When a user pushes the single-use cartridge onto our instrument's deck, something must catch its handle, hold it without rattle and let go at a plain pull. Push and pull at this catch should each stay near 10 N.

Measure forward from the deck's front face, and up or down from two M3 threads in it, 18 mm apart on a level line. Along the handle's back edge runs a plastic lip, 152 mm long and centred below the threads. With the cartridge home, its crest lies 33 mm forward and 10 mm down. From the crest the lip falls 2 mm over 4 mm toward the deck, and 2 mm over 2 mm away from it. The handle itself gives way by 1 mm per 10 N.

The cartridge moves straight toward the deck, and pegs already guide it over the last 10 mm. Ethanol wipes, no lubricant. Build quantity is 300 a year.

A bent leaf does it all in one piece: foot, spring arm and catch. It is stainless spring steel 301, 1 x 30 mm, laser-cut and formed. Inside radii of 4 mm, four times the thickness, let the hard strip bend without cracking.

The arm reaches forward above the lip and ends in a vee that drops in front of it. To pass, the vee must clear the crest by 2.2 mm. Leaf (about 20 N/mm) and handle (10 N/mm) share this, so they press with 2.2 x 6.7 = 15 N. Across the two screw holes that makes 15 x 36 x 6 / 23.2 = 140 MPa, little for this steel.

The lead-in slopes at 27 degrees, like the lip's back, and keeps the push near 10 N. The holding flank stands at 45 degrees. It still overlaps the lip by 0.5 mm when the cartridge is home, so it keeps pressing it toward the deck and stops rattle.

The leaf's free end stands just above the handle where the user's fingers reach, and square laser-cut corners there can cut a glove or a finger. So both corners are rounded to 3 mm, and all edges are deburred before forming. The lip first meets the lead-in 5 mm from its end, clear of the rounding, and so still bears on the leaf's full width.

CAD program (FreeCAD, mm):

```python
"""Handle spring.

The origin lies midway between the two threads, on the deck's front face; y points up and z forward.
CATCH_Z (the threads), LIP_Z (the lip's crest) and the last two numbers of HANDLE are heights above the floor under the instrument.
"""

import FreeCAD as App
import Part
from FreeCAD import Vector
from math import sin, tan

HANDLE = (-90, 72, 585, 630)
CATCH_Z = 646
CATCH_W = 30
CATCH_T = 1
CATCH_ARM, CATCH_RISE, CATCH_VEE, CATCH_LEAD = 31.4, 1.8, 4.5, 11  # the handle spring's arm, its height over the lip, its vee and lead-in
LIP_Z = HANDLE[3] + 6
X = Vector(1, 0, 0)
SIDES = (-1, 1)


def path(points, radii):
    """Straight runs with a bend of the given radius at each corner."""
    edges, start = [], points[0]
    for k in range(1, len(points) - 1):
        p, r = points[k], radii[k]
        if r <= 0:
            edges.append(Part.LineSegment(start, p).toShape())
            start = p
            continue
        a, b = (points[k - 1] - p).normalize(), (points[k + 1] - p).normalize()
        half = a.getAngle(b) / 2
        first, last = p + a * (r / tan(half)), p + b * (r / tan(half))
        middle = p + (a + b).normalize() * (r / sin(half) - r)
        edges.append(Part.LineSegment(start, first).toShape())
        edges.append(Part.Arc(first, middle, last).toShape())
        start = last
    edges.append(Part.LineSegment(start, points[-1]).toShape())
    return Part.Wire(edges)


def strip(line, t, r, start, end):
    """Sheet of thickness t bent along a middle line, with inside radius r."""
    points, left, right = [Vector(start, y, z) for y, z in line], [], []
    for k, p in enumerate(points):
        a = (p - points[k - 1] if k else points[1] - p).normalize()
        b = (points[k + 1] - p).normalize() if k < len(points) - 1 else a
        shift, turn = X.cross(a + b) * (t / 2 / (1 + a.dot(b))), a.cross(b).x
        for side, way in ((left, 1), (right, -1)):
            radius = r + t * (turn * way < 0) if abs(turn) > 1e-6 else 0
            side.append((p + shift * way, radius))
    corners = left + right[::-1] + left[:1]
    profile = path([c[0] for c in corners], [c[1] for c in corners])
    return Part.Face(profile).extrude(X * (end - start))


over = LIP_Z + CATCH_RISE - CATCH_Z
vee = [(over, CATCH_ARM), (over - CATCH_VEE, CATCH_ARM + CATCH_VEE), (over + 1, CATCH_ARM + CATCH_VEE + CATCH_LEAD)]
p = strip([(7, CATCH_T / 2), (over, CATCH_T / 2), *vee], CATCH_T, 4 * CATCH_T, -CATCH_W / 2, CATCH_W / 2)
corners = [e for e in p.Edges if e.Length < 1.01 * CATCH_T and e.CenterOfMass.z > CATCH_ARM + CATCH_VEE]
p = p.makeFillet(3, corners)  # the free end, near the user's fingers; all edges are deburred before forming
p = p.cut([Part.makeCylinder(3.4 / 2, CATCH_T, Vector(9 * i, 0, 0)) for i in SIDES])

result = p
Part.show(result)
```
